Each wheel unit of our driverless truck is turned by a gear that joins the wheel carrier below to a slewing ring above. Datum: steering axis, gear's lower face z 0.

- Carrier: six M10 from above at (−31, ±31), (22, ±81), (83, ±75). Two 8 mm dowels at (−24, ±58) stand 11 proud; their spacing varies by ±0.10.
- Slewing ring: outer ring Ø240 on z 24, twelve M8 on a 217 circle. The inner ring, inside Ø178, must run free.
- Pinion: 18 teeth, module 3, 20°, axis 162 away, z 1 to 25.
- Input bearing: 52 × 20.6 on the axis from z 4; its shaft's Ø30 collar passes below.
- Breather: M10 × 1 at (44, 0), with a way down.

Torque is 500 N m, 1,000 peak, over ±100°. Greased teeth, indoors. 360 a year.

The 162 centres and an 18-tooth pinion fix 90 teeth. The blank is turned from 42CrMo4, hobbed and drilled. With 21 mm of face in mesh, 500 N m gives a contact stress of 190 × 2.5 × √(3,704 × 1.2 / (21 × 54)) = 940 MPa, so the teeth are induction-hardened.

A 3 mm high lip centres the slewing ring at Ø240.1. Its outside is Ø256, under the teeth's root of Ø262.5, so the hob runs out over it. Inside Ø190 the face drops by 2, which keeps it off the inner ring.

The M10 heads are sunk to z 11 and end at 21, below the ring.

One dowel has a round hole. The other has an 8 × 10 slot that points at the first, so the spacing error can't jam the joint, while the slot's flanks still hold the angle. The bearing's seat is bored 0.02 under size.

The part in CadQuery (millimetres):

```python
"""Steering gear. Heights count from the ground: the gear's lower face, the brief's z 0, is at z 280 here."""

import math
import cadquery as cq

SIDES = (1, -1)
N7 = 0.02
STEER_M = 3
STEER_Z = 90
STEER_BACKLASH = 0.15
GEAR_Z = 280
RING_Z = 304
RING_OD = 240
RING_PITCH = 178
RING_OUTER_PCD = 217
RING_HOLES = 12
RING_SEAT = RING_OD + 0.1
RING_LANDS = (RING_PITCH - 12, RING_PITCH + 12)
CASE_BOLTS = [(x, s * y) for x, y in ((-31, 31), (22, 81), (83, 75)) for s in SIDES]
CASE_DOWELS = [(-24, 58), (-24, -58)]
DOWEL_SLOT = (10, 8, 13)  # the steering gear takes the first dowel in a hole, and the second in a slot that points at it: length, width, depth
BREATHER_AT, BREATHER_Z, BREATHER_PORT, BREATHER_DEEP, BREATHER_WAY = (44, 0), RING_Z - 2, (10, 1), 12, 7  # upright inside the slewing ring: place, height of its seat, thread and pitch, thread's depth, bore of the way down
INPUT_BEARING_Z = GEAR_Z + 4
TOP_Z = RING_Z + 3


def sind(a):
    return math.sin(math.radians(a))


def cosd(a):
    return math.cos(math.radians(a))


def gear_outline(plane, module, teeth, backlash):
    """Involute spur gear, 20 degrees, with a tooth on +x."""
    pitch = module * teeth / 2
    base, tip, root = pitch * cosd(20), pitch + module, pitch - 1.25 * module

    def involute(r):
        return math.degrees(math.sqrt(r * r / base ** 2 - 1) - math.acos(base / r))

    def half(r):
        return 90 / teeth - math.degrees(backlash / 2 / pitch) + involute(pitch) - involute(r)

    low = root + 0.3 * module
    middle = (low + tip) / 2
    foot = half(low) + math.degrees(0.16 * module / root)
    for k in range(teeth):
        def at(r, a):
            return (r * cosd(360 * k / teeth + a), r * sind(360 * k / teeth + a))

        plane = plane.lineTo(*at(root, -foot)) if k else plane.moveTo(*at(root, -foot))
        plane = (
            plane.lineTo(*at(low, -half(low)))
            .threePointArc(at(middle, -half(middle)), at(tip, -half(tip)))
            .threePointArc(at(tip, 0), at(tip, half(tip)))
            .threePointArc(at(middle, half(middle)), at(low, half(low)))
            .lineTo(*at(root, foot))
        )
    return plane.close()


# (r, z) points of the turned body inside the teeth, with its chamfers
STEERING_GEAR = [
    (22, GEAR_Z),
    (128, GEAR_Z),
    (128, TOP_Z - 1),
    (128 - 1, TOP_Z),
    (RING_SEAT / 2 + 0.5, TOP_Z),
    (RING_SEAT / 2, TOP_Z - 0.5),
    (RING_SEAT / 2, RING_Z),
    (RING_LANDS[1] / 2, RING_Z),
    (RING_LANDS[1] / 2, RING_Z - 2),
    (26 - N7 / 2 + 1, RING_Z - 2),
    (26 - N7 / 2, RING_Z - 2 - 1),
    (26 - N7 / 2, INPUT_BEARING_Z),
    (22, INPUT_BEARING_Z),
]

bottom = cq.Workplane("XY", origin=(0, 0, GEAR_Z))
top = cq.Workplane("XY", origin=(0, 0, TOP_Z))

body = cq.Workplane("XZ").polyline(STEERING_GEAR).close().revolve(360, (0, 0), (0, 1))
toothed_rim = (
    gear_outline(bottom, STEER_M, STEER_Z, STEER_BACKLASH)
    .moveTo(0, 0)
    .circle(RING_SEAT / 2)
    .extrude(RING_Z - 2 - GEAR_Z)
)

length, width, depth = DOWEL_SLOT
dowel_slot = (
    cq.Workplane("XY", origin=(0, 0, GEAR_Z))
    .pushPoints(CASE_DOWELS[1:])
    .slot2D(length, width, 90)
    .extrude(depth)
)

gear = (
    body.union(toothed_rim)
    .cut(dowel_slot)
    .copyWorkplane(top)
    .polarArray(RING_OUTER_PCD / 2, 0, 360, RING_HOLES)
    .hole(8)
    .pushPoints(CASE_DOWELS[:1])
    .hole(8)
    .pushPoints(CASE_BOLTS)
    .cboreHole(11, 17.5, TOP_Z - (GEAR_Z + 11))
    .pushPoints([BREATHER_AT])
    .cboreHole(BREATHER_WAY, BREATHER_PORT[0], TOP_Z - (BREATHER_Z - BREATHER_DEEP))
)

result = gear
```
